The front rollers of our robotic mower run exposed, and sticks get caught between tyre and fork. Add a guard that goes round the front of the roller and turns with it.

Take the caster's swivel axis as zero, forward positive. The fork's outer faces are 40 mm apart. At a height of 55 mm each face has the 6 mm axle bolt at -37 and an M3 thread at -53. The roller is 110 mm across and 28 mm wide, so it reaches forward to +18. The blade's housing passes 96 mm from the swivel axis, and the guard must clear it in every direction.

A head-on push can reach 120 N, the full thrust of the drive wheels. A push from the side only swivels the caster. The guard works in wet grass, and we need 8,000 a year.

A flat strip bent into a U does the job, and two fixings on each side keep it from tipping. It is DC01 steel, 2 mm thick and 16 mm high, pierced and bent in a progressive die and then zinc plated.

The sides lie on the fork's faces, 40 mm apart inside. The front bar stands at +46, which leaves 26 mm before the tyre so that mud can fall out. The bends have an 8 mm inside radius.

Head-on, the bar spans 42 mm between the sides. If the corners gave no help, 120 × 42/4 = 1,260 N mm on a section of 16 x 2 mm would give 118 MPa, still under the steel's yield.

The holes are 6.4 mm for the axle bolt and 3.4 mm for the small screw. The strap ends at -70 with rounded corners. Its farthest point is 73 mm from the swivel axis, well inside the 96 mm allowed.

CAD program (CadQuery, mm):

```python
"""Guard strap."""

import cadquery as cq

TRAIL = 37
ROLLER_R = 55
FORK_T = 3
FORK_GAP = 34
STRAP_SCREW = 16
STRAP_T, STRAP_H, STRAP_XS, STRAP_BEND, STRAP_CLEAR = 2, 16, (-70, 46), 8, 3.4

half, (rear, front) = FORK_GAP / 2 + FORK_T, STRAP_XS
inside = (
    cq.Workplane("XY", origin=(rear, 0, ROLLER_R))
    .box(front - STRAP_T - rear, 2 * half, STRAP_H, centered=(False, True, True))
    .edges("|Z and >X")
    .fillet(STRAP_BEND)
)
strap = (
    cq.Workplane("XY", origin=(rear, 0, ROLLER_R))
    .box(front - rear, 2 * (half + STRAP_T), STRAP_H, centered=(False, True, True))
    .edges("|Z and >X")
    .fillet(STRAP_BEND + STRAP_T)
    .cut(inside)
    .edges("|Y and <X")
    .fillet(4)
)

for x, d in ((-TRAIL, 6.4), (-TRAIL - STRAP_SCREW, STRAP_CLEAR)):
    strap = strap.cut(
        cq.Workplane("XZ", origin=(x, 0, ROLLER_R)).circle(d / 2).extrude(FORK_GAP, both=True)
    )

result = strap
```
